We need 500 seals a year for the battery hatch of a robotic mower that is hosed down (IPX5) and opened at every battery change. The opening is 110 x 340 mm with 8 mm corners, in a raised plastic frame whose flat top reaches out to about 142 x 374 mm. From the middle of the opening, four hand screws stand at 67 mm along the short way and 102 mm along the long way, to each side. Their nuts have heads 10 mm across and 3.5 mm high, on which the lid comes to rest. The lid is only 3 mm plastic, so it bows if pushed hard between or beyond its screws.

A lid held at four points is easily lifted by its own seal, so this one should push little and still reach the lid where it bows. That asks for a narrow, deep strip of soft closed-cell foam.

Room settles the width. Along the long sides the opening's edge is 55 mm from the middle and the nut heads begin at 62 mm, which leaves 7 mm. I make the strip 6 mm wide, 0.5 mm clear of both.

The foam is 5 mm thick and the heads stop the lid at 3.5 mm. It is squeezed by 30% at the screws, and has 1.5 mm to give back where the lid rises.

It is a closed ring, 111 x 341 mm inside, with rounded corners, cut in one piece on a steel-rule die. A strip laid round would leave a joint for water to find. Adhesive holds it to the frame, so it stays put when the hatch comes off.

The part in build123d (millimetres):

```python
"""Hatch seal."""

from math import radians, sin, tan
from build123d import *

OPENING_L = 110
OPENING_W = 340
HATCH_SEAL_W, HATCH_SEAL_T = 6, 5  # narrow and deep, so that it pushes little and follows the lid


def outline(corners, plane=Plane.XY):
    """A face with straight sides through corners (u, v) or (u, v, radius)."""
    points, runs = [Vector(*c[:2]) for c in corners], []
    for k, corner in enumerate(corners):
        p, r = points[k], corner[2] if len(corner) > 2 else 0
        a, b = (points[k - 1] - p).normalized(), (points[(k + 1) % len(points)] - p).normalized()
        half = radians(a.get_angle(b)) / 2
        runs.append([p + a * (r / tan(half)), p + (a + b).normalized() * (r / sin(half) - r), p + b * (r / tan(half))] if r else [p])
    edges = []
    for run, following in zip(runs, runs[1:] + runs[:1]):
        if len(run) == 3:
            edges.append(Edge.make_three_point_arc(*run))
        if (run[-1] - following[0]).length > 1e-6:
            edges.append(Edge.make_line(run[-1], following[0]))
    return plane * Face(Wire(edges))


def inset(corners, by):
    """An anticlockwise outline with its sides moved in."""
    points, moved = [Vector(*c[:2]) for c in corners], []
    for k, corner in enumerate(corners):
        a, b = (points[k] - points[k - 1]).normalized(), (points[(k + 1) % len(points)] - points[k]).normalized()
        p = points[k] + Vector(-a.Y - b.Y, a.X + b.X) * (by / (1 + a.dot(b)))
        r = corner[2] if len(corner) > 2 else 0
        moved.append((p.X, p.Y, r and max(r - by if a.cross(b).Z > 0 else r + by, 0.5)))
    return moved


def oblong(length, width, r=0, x=0, y=0):
    return [(x + i * length / 2, y + j * width / 2, r) for i, j in ((-1, -1), (1, -1), (1, 1), (-1, 1))]


inner = oblong(OPENING_L + 1, OPENING_W + 1, 8.5)
with BuildPart() as seal:
    with BuildSketch():
        add(outline(inset(inner, -HATCH_SEAL_W)))
        add(outline(inner), mode=Mode.SUBTRACT)
    extrude(amount=HATCH_SEAL_T)

result = seal.part
```
